Current of 100 A leaves the lower contact of an outdoor fuse cutout through this part and reaches a line terminal behind the insulator's lower end. From the contact's M8 bolt and the saddle's face, it is clamped 2 mm above the face, on a 2 mm steel stiffener that backs it all the way; the M10 terminal bolt is 79 mm lower, with its conductor face 56 mm behind the saddle's face, and a clamp plate 26 mm long grips there with lips 34 mm apart. The insulator's end, 40 mm in diameter, stands 24.5 mm below the M8 bolt with its axis 34 mm behind the face, and the open fuse carrier's release lever dips to a point 34 mm below that bolt and 8 mm behind the face; 50,000 a year are needed for coastal lines.

The path has to pass round the insulator's end yet stay behind the release lever. A strip that ran straight down from the saddle and then turned back square would stand in the lever's way. This one turns back at 45 degrees just below the saddle, passes between lever and insulator, then runs straight back to a flat pad for the terminal.

It is stamped from 2 mm copper ETP and cranked in the die, with inside radii of 2 to 6 mm. At 30 mm wide it carries 100 / (30 x 2) = 1.7 A/mm², and beside the 11 mm hole for the M10 bolt at most 100 / (19 x 2) = 2.6 A/mm². The same width fits between the clamp plate's lips with 2 mm to spare on each side, so the plate can turn about 8 degrees as the nut is tightened before the lips stop it.

Copper of this thickness would bend easily under a heavy line, so the steel behind it gives the stiffness. The copper is left bare, so the faces of its bolted joints must be cleaned and greased.

CAD program (build123d, mm):

```python
"""Lower terminal. The origin is on the saddle's face at the M8 bolt's axis; in service +x is up and +z is forward."""

from math import radians, tan
from build123d import *

M8_HOLE = 9
M10_HOLE = 11
SADDLE_W = 30
PAD_T = 2
PAD_W = 30
PLATE_L = 26
LOWER_STUD, LOWER_DROP = -79, -58


def rounded(points):
    """A line through corners (x, y) or (x, y, radius)."""
    with BuildLine() as line:
        at = Vector(points[0])
        for (x, y, *radius), after in zip(points[1:], points[2:]):
            corner = Vector(x, y)
            come, go = (corner - at).normalized(), (Vector(after[:2]) - corner).normalized()
            cut = sum(radius) * tan(radians(come.get_angle(go)) / 2)
            Line(at, corner - come * cut)
            at = corner + go * cut
            if cut:
                TangentArc(corner - come * cut, at, tangent=come)
        Line(at, points[-1])
    return line.wire()


def filled(wire):
    face = Face(wire).clean()
    return face if face.normal_at().Z > 0 else -face


def folded(points, t):
    """The section of a bent strip: one face runs through the points, and the metal lies t to its left."""
    return filled(rounded(points).offset_2d(abs(t), side=Side.LEFT if t > 0 else Side.RIGHT))


t = PAD_T

with BuildPart() as part:
    with BuildSketch(Plane.XZ):  # the slope leaves room for the open carrier's release lever
        add(folded([(LOWER_STUD - PLATE_L / 2, LOWER_DROP), (-57, LOWER_DROP, 4), (-57, -35, 6), (-20, PAD_T, 6), (SADDLE_W / 2, PAD_T)], t))
    extrude(amount=PAD_W / 2, both=True)
    Hole(M8_HOLE / 2)
    with Locations((LOWER_STUD, 0)):
        Hole(M10_HOLE / 2)

result = part.part
```
